This white lower half of an egg-shaped trinket box (50,000 a year) stands on the table, holds 25 ml of jewellery and carries a hinged lid. Measured from the table and the egg's axis, x to the front, a metal ring is glued on at 45.2 mm height: it has a flat face from radius 26.6 to a collar at 30.0, a key (x 26.6 to 28.1, 3 wide, 1 deep) and parts hanging inside radius 26.6 down to 42 mm, and under it a 0.7 x 31 mm spring wire lies crosswise at x 23.2 against posts (x 21.35 to 22.85, out to y ±15.5, 0.8 deep), its ends needing backing against 3 N downward. With the lid open the other pieces, 36 g, are centred 40 mm behind the axis and 73 mm up, and the empty box must stand on an 8-degree slope.

Stability shapes this piece. With an even 3 mm wall it would weigh about 32 g, and the open box would tip at about 5 degrees. A 14 mm floor brings it to 63 g and about 10 degrees, and still leaves 29 ml.

Three feet can't rock. One points backward, under the open lid: the edge between two feet is only 15 mm from the axis, and the centre of mass moves back by 36 x 40 / 99 = 14.5 mm.

Melamine, compression moulded, gives a hard china-like gloss. The cup is widest at its edge, so the core draws out. The feet narrow downward to let the cavity draw off their inner sides, slides form their outer sides, and 2.5 mm fillets blend them in.

The edge has a radius of 29.8 mm, which leaves 0.2 mm for glue. Its 3 mm wall has room for the key's notch and for two pockets, 0.9 mm deep, that back the wire's ends.

CAD program (CadQuery, mm):

```python
"""Bowl."""

import cadquery as cq

SPLIT = 46  # floor to where the bowl's metal ring meets the lid's
SHELL_R = 29.8
BOWL_CLEAR = 9.5  # floor to the bottom of the bowl
FLANGE_T = 0.8  # the ring's flange, which lies on the bowl's edge
BOWL_Z = SPLIT - FLANGE_T  # the bowl's edge
BOWL_H = BOWL_Z - BOWL_CLEAR
BOWL_WALL, BOWL_FLOOR = 3, 14  # the bowl holds 29 ml
BOWL_OUTSIDE = [(SHELL_R, 0), (29, 24), (14.5, BOWL_H)]
BOWL_INSIDE = [(SHELL_R - BOWL_WALL, 0), (26.7, 7), (26, 10), (15, 14), (8.5, BOWL_H - BOWL_FLOOR)]
FOOT_ANGLES = (60, 180, 300)  # one foot stands under the hinge
FOOT_ROWS = [  # height, inner and outer radius, width
    (0, 19.5, 26.8, 6.7),  # a broad flat sole
    (0.8, 18.6, 27.1, 7.1),
    (2.5, 17.5, 27.1, 7.5),
    (4.5, 16.5, 26.1, 7.6),
    (6.3, 15.5, 24.3, 7.7),
    (8.3, 14.4, 22.7, 7.9),
    (11, 13, 22.6, 9),
    (14, 11, 23.5, 11.5),
    (17, 9.5, 24.7, 14),
    (20, 9, 25.2, 15.3),
    (23, 8.5, 24.9, 15.7),
    (27, 8, 24, 15.8),
]
FOOT_BLEND = 2.5
GLUE_GAP = 0.2
LOWER_BORE = SHELL_R - BOWL_WALL - GLUE_GAP  # the flange just covers its shell's edge
DRAFT = 2  # degrees
KEY_L, KEY_W, KEY_H = 1.5, 3, 1  # a key in a notch of the bowl's edge sets the hinge over a foot
WIRE_D = 0.7
WIRE_L = 31
WIRE_X = 23.2
POST_W = 1.5
NOTCH_GAP, NOTCH_H, NOTCH_ROUND = 0.3, 0.9, 0.5  # the wire's ends are shut in notches of the bowl's edge, kept free of glue
SHELF_X = WIRE_X - WIRE_D / 2 - POST_W


def dome(curve):
    """A solid end of the egg, edge on z = 0, closed square to its axis."""
    points = [*curve, (0, curve[-1][1])]
    return (
        cq.Workplane("XZ")
        .lineTo(*points[0])
        .bezier(points)
        .close()
        .revolve(360, (0, 0, 0), (0, 1, 0))
    )


def bowl_dome(curve):
    return dome(curve).rotate((0, 0, 0), (1, 0, 0), 180).translate((0, 0, BOWL_Z))


def footed_body():
    """The outside of the bowl, with its three feet blended in."""
    rows = [
        cq.Wire.makeEllipse(
            (outer - inner) / 2,
            width / 2,
            cq.Vector((inner + outer) / 2, 0, z),
            cq.Vector(0, 0, 1),
            cq.Vector(1, 0, 0),
        )
        for z, inner, outer, width in FOOT_ROWS
    ]
    foot = cq.Workplane(obj=cq.Solid.makeLoft(rows))
    body = bowl_dome(BOWL_OUTSIDE)
    for angle in FOOT_ANGLES:
        body = body.union(foot.rotate((0, 0, 0), (0, 0, 1), angle))
    # the seams between feet and bowl lie clear of the soles and of the bowl's edge
    seams = cq.selectors.BoxSelector(
        (-SHELL_R, -SHELL_R, 5), (SHELL_R, SHELL_R, BOWL_Z - 5), boundingbox=True
    )
    return body.edges(seams).fillet(FOOT_BLEND)


def key(gap=0):
    """The lower rim's key, hanging from z = 0; with a gap, its notch."""
    return (
        cq.Workplane("XY")
        .center(LOWER_BORE + KEY_L / 2, 0)
        .rect(KEY_L + 2 * gap, KEY_W + 2 * gap)
        .extrude(-KEY_H - gap, taper=DRAFT)
    )


def bowl_room():
    notch_w = POST_W + WIRE_D + 2 * NOTCH_GAP
    outline = cq.Sketch().rect(notch_w, WIRE_L + 2 * NOTCH_GAP).vertices().fillet(NOTCH_ROUND).reset()
    notches = (
        cq.Workplane("XY", origin=(SHELF_X - NOTCH_GAP + notch_w / 2, 0, BOWL_Z))
        .placeSketch(outline)
        .extrude(-NOTCH_H, taper=DRAFT)
    )
    return bowl_dome(BOWL_INSIDE).union(key(GLUE_GAP).translate((0, 0, BOWL_Z))).union(notches)


result = footed_body().cut(bowl_room())
```
